Inside an oil-filled sonar head, a motor turns a small transducer round and round. The two need a link.

Datum: the motor's mounting face, on the shaft's axis.
- Shaft: 5 mm in diameter, ends at 25 mm; a flat 0.5 mm deep runs over its last 8 mm.
- Below: a slip ring, whose turning part ends at 16.5 mm.
- Transducer: a block 8 x 36 mm and 7 mm high, 14 g, with a flat underside to be bonded on, centred and square to the axis.
- Above: the head's ceiling at 38.5 mm; around: 33 mm radius, of which a fixed rim leaves only 21.5 mm up to a height of 20.5 mm, with thin wires from the slip ring passing at 18 mm.
- Torque 0.03 N m at most, 90° a second, endless.
- It must come off the shaft for repair.
- Clean oil, at sea pressure all round.
- 50 a year.

The link is a hub with a disc on top, turned in one piece so that the disc runs true to the bore. It lies in oil, so plain 6061-T6 is enough and needs no coating, only tumbling.

The hub is 13 mm in diameter with a 5 mm reamed bore. It starts at 17 mm, 0.5 mm above the slip ring, and the top face lies at 25.7, just above the end of the shaft. With its 7 mm the transducer then ends at 32.7, well below the ceiling.

An M3 set screw at 22.2 mm bears on the shaft's flat. It pushes toward the axis, so the flat can turn only against the edge of its 2 mm wide tip, 1 mm to the side: 0.03 / 0.001 = 30 N passes the torque, which is little for an M3 screw. A 4 mm long screw ends inside the hub, so it catches no wire, and its thread stays 0.5 mm below the disc.

The disc is 30 mm in diameter and 1.5 mm thick. It supports most of the transducer's 36 mm length for bonding and stays inside the wires at 18 mm.

The model, in CadQuery:

```python
"""Transducer carrier. The motor's mounting face, the brief's datum, lies at z = 300."""

import cadquery as cq

STEPPER_SHAFT = 5
CARRIER_Z, CARRIER_HUB, CARRIER_D, CARRIER_T, CARRIER_SCREW_Z = (317, 325.7), 13, 30, 1.5, 322.2
HUB_CHAMFER = 0.4

(low, top), bore = CARRIER_Z, STEPPER_SHAFT / 2

carrier = (
    cq.Workplane("XZ")
    .polyline([
        (bore, low),
        (CARRIER_HUB / 2 - HUB_CHAMFER, low),
        (CARRIER_HUB / 2, low + HUB_CHAMFER),
        (CARRIER_HUB / 2, top - CARRIER_T),
        (CARRIER_D / 2, top - CARRIER_T),
        (CARRIER_D / 2, top),
        (bore, top),
    ])
    .close()
    .revolve(360, (0, 0), (0, 1))
)

screw = cq.Workplane("YZ", origin=(0, 0, CARRIER_SCREW_Z)).circle(3 / 2).extrude(CARRIER_HUB)  # M3

result = carrier.cut(screw)
```
